Each fork of a driverless stacker is a 5 mm top sheet with side flanges, and is open at the front. A nose piece must close it, guide it into pallets and hold a sensor. Sizes in mm from the fork's foremost point and from the sheet's underside.
- The flanges are 200 apart over their outer faces. They end 246 behind the foremost point, where they reach 40 below the sheet.
- The sheet's front will be trimmed to the nose's outline.
- A full-width fork has only 20 to spare at the outer side of the pallet's opening.
- Sensor: M18 x 1 thread, 50 long, looking straight ahead, 20 below the sheet, with a lock nut behind.
- The nose may nudge pallet blocks at up to 0.3 m/s.
- 300 a year.

A blunt fork would catch the pallet whenever the truck is more than 20 mm off course. I narrow the front to a round nose of 45 mm radius, which raises that to 75 mm. From there two straight legs flare at 15° until they meet the flanges at the full 200 mm, and push the truck's error aside gently.

All of it is one strip, 40 mm high and 5 mm thick, laser-cut and rolled round the nose. The height matches the flanges' ends, so the welds run on without a step. S235 rolls easily, and is strong enough for knocks.

The sensor screws straight into the nose at mid-height. Five millimetres give its fine thread at least four turns, and the lock nut holds it. The nose is 80 mm wide inside, so the sensor's body and lead have room and lie protected.

The model, in CadQuery:

```python
"""Fork tip, about the centre of its round nose, 45 behind the foremost point: y points forward, and z = 0 is the sheet's underside.
FORK_TOP and TIP_SENSOR_Z are heights above the floor, with the fork lowered."""

import math
import cadquery as cq


def sin(degrees):
    return math.sin(math.radians(degrees))


def cos(degrees):
    return math.cos(math.radians(degrees))


FORK_W = 200
FORK_T = 5
FORK_TOP = 90
FORK_UNDER = FORK_TOP - FORK_T
TIP_R = 45
TIP_ANGLE = 15
TIP_H = 40
TIP_SENSOR_Z = 65
TIP_LEG = (FORK_W / 2 - TIP_R * cos(TIP_ANGLE)) / sin(TIP_ANGLE)


def make_fork_tip():
    r = TIP_R - FORK_T  # inside of the nose
    leg_x, leg_y = TIP_LEG * sin(TIP_ANGLE), -TIP_LEG * cos(TIP_ANGLE)
    outer_x, outer_y = TIP_R * cos(TIP_ANGLE), TIP_R * sin(TIP_ANGLE)
    inner_x, inner_y = r * cos(TIP_ANGLE), r * sin(TIP_ANGLE)
    tip = (
        cq.Workplane("XY")
        .moveTo(outer_x + leg_x, outer_y + leg_y)
        .lineTo(outer_x, outer_y)
        .threePointArc((0, TIP_R), (-outer_x, outer_y))
        .lineTo(-outer_x - leg_x, outer_y + leg_y)
        .lineTo(-inner_x - leg_x, inner_y + leg_y)
        .lineTo(-inner_x, inner_y)
        .threePointArc((0, r), (inner_x, inner_y))
        .lineTo(inner_x + leg_x, inner_y + leg_y)
        .close()
        .extrude(-TIP_H)
    )
    sensor_hole = (
        cq.Workplane("XZ", origin=(0, TIP_R, TIP_SENSOR_Z - FORK_UNDER))
        .circle(18 / 2)  # M18 x 1
        .extrude(2 * FORK_T)
    )
    return tip.cut(sensor_hole)


result = make_fork_tip()
```
